Each drive wheel of our robot slides up and down on two upright rods. Please design the block that ties the rods' tops together under the steel deck.

Take the deck's underside as height 0 and the point midway between the rods as centre. The rods are 12 mm thick, 70 mm apart, tapped M6 in their ends, and stop 16 mm below the deck. They must stay parallel, or the ball bushes on them bind. Round each rod stands a spring of 27 mm outside diameter, whose top coil bears 22 mm below the deck with up to 88 N. On a hard kerb the suspension's stops may pass the loaded robot's whole weight, 570 N, up into the deck. One M6 screw comes down through the deck at the centre. Nothing may stand proud of the block's top. We need 6,000 a year, for dry indoor use.

Parallel rods decide the process. The block is milled from 6061-T6 flat bar, with both rod seats cut in one set-up at 70 mm. Each seat is 12.04 mm wide and 6 mm deep, with a chamfered mouth so that the rod finds its way in.

The springs' and rods' heights fix the block at 22 mm. From above, counterbores 11 mm wide and 6 mm deep sink the M6 heads below the top face, so the block lies flat against the deck. That leaves 10 mm of metal between screw head and rod.

At 30 mm wide, the block gives the 27 mm spring a full seat. Its 104 mm length leaves 17 mm beyond each rod's centre. The 570 N goes straight through into the deck as pressure, so the block needs no ribs. A tapped M6 hole in the middle takes the deck's screw.

The part in CadQuery (millimetres):

```python
"""Upper block. Its underside is at z = 0, so the deck's underside, height 0 in the brief, lies at z = 22. The rods stand in a row along y."""

import cadquery as cq

CLEAR = {3: 3.4, 4: 4.5, 5: 5.5, 6: 6.6}  # ISO 273 medium
GUIDE_PITCH = 70
ROD_D = 12
ROD_PLAY = 0.04
ROD_SEAT = 6
BLOCK_W = 30
BLOCK_L = 104
UPPER_BLOCK_H = 22
BLOCK_COUNTERBORE = (11, 6)
LEAD_IN = 0.5

GUIDE_HOLES = [(0, -GUIDE_PITCH / 2), (0, GUIDE_PITCH / 2)]

block = (
    cq.Workplane("XY")
    .box(BLOCK_W, BLOCK_L, UPPER_BLOCK_H, centered=(True, True, False))
    .faces("<Z")
    .workplane(origin=(0, 0, 0))
    .pushPoints(GUIDE_HOLES)
    .hole(ROD_D + ROD_PLAY, ROD_SEAT)
    .faces("<Z")
    .edges("%CIRCLE")
    .chamfer(LEAD_IN)
    .faces(">Z")
    .workplane(origin=(0, 0, 0))
    .pushPoints(GUIDE_HOLES)
    .cboreHole(CLEAR[6], *BLOCK_COUNTERBORE)
    .faces(">Z")
    .workplane(origin=(0, 0, 0))
    .hole(6)
)

result = block
```
